- Joins a drone's folding hinge to its rotor pod; the wiring runs inside.
- Datum: the shoulder of the hinge socket.
- Socket spigot: 25.7 across, 46 long, bonded in, with an M3 thread from above at 9.5.
- Pod: a slit clamp, 30.1 bore, from 304 to its floor at 358, with an M3 key screw from above at 327. A bonded sleeve, 25.7 outside, backs the clamp from within.
- The two screws set the pod level with the hinge and fix the distance between them.
- The rotor axis is at 407: 140 N up at full thrust, or 100 N down from a hand.
- A spiralled cable bundle, 25 across, lies between the spigot and the inner sleeve.
- Spray and wet grass; all metal neighbours except the screws are aluminium.
- 400 a year.

Thrust bends the tube most where the spigot ends: 140 N × (407 − 46) mm = 51 N·m. A 30 × 26 tube has a section modulus of 1,155 mm³, so it sees 44 MPa, far below what 7075-T6 bears.

Carbon would be about 80 g lighter, but against aluminium neighbours in the wet it sets up corrosion. Drawn tube needs only sawing, drilling and paint.

The bore of 26 leaves 0.15 all round the spigot for epoxy, and lets the cable spiral through.

I cut it to 356, which is 2 less than the space between the shoulders. Both ends then stand 1 mm clear, so a rough saw cut cannot push the pod out of place and the two screws alone set the length. Their holes are 3.1, through the upper wall only, 8.5 from one end and 30 from the other. A jig drills them in line, because any twist between them would tilt the rotors.

The model, in OpenSCAD:

```openscad
// Arm tube, along z from its hinge end, which lies 1 mm out from the socket's shoulder; -x is up on the drone.

$fn = 96;

rotor_r = 600;
hinge_r = 156;
collar_l = 37;
tube_d = 30;
tube_wall = 2;
tube_screw_x = 46.5;
tube_screw_hole = 3.1;
tube_gap = 1;  // both sawn ends stand clear of their shoulders
clamp_floor = -49;
pod_key_x = -80;  // the screw that clocks the pod and keeps it on the tube
tube_start = collar_l + tube_gap;
tube_end = clamp_floor - tube_gap;
tube_l = rotor_r + tube_end - hinge_r - tube_start;
tube_holes = [tube_screw_x - tube_start, tube_l + pod_key_x - tube_end];

module tube(outside, wall, length) {
    linear_extrude(length)
        difference() {
            circle(d = outside);
            circle(r = outside / 2 - wall);
        }
}

difference() {
    tube(tube_d, tube_wall, tube_l);
    for (at = tube_holes)
        translate([0, 0, at])
            rotate([0, -90, 0])
                cylinder(d = tube_screw_hole, h = tube_d);
}
```
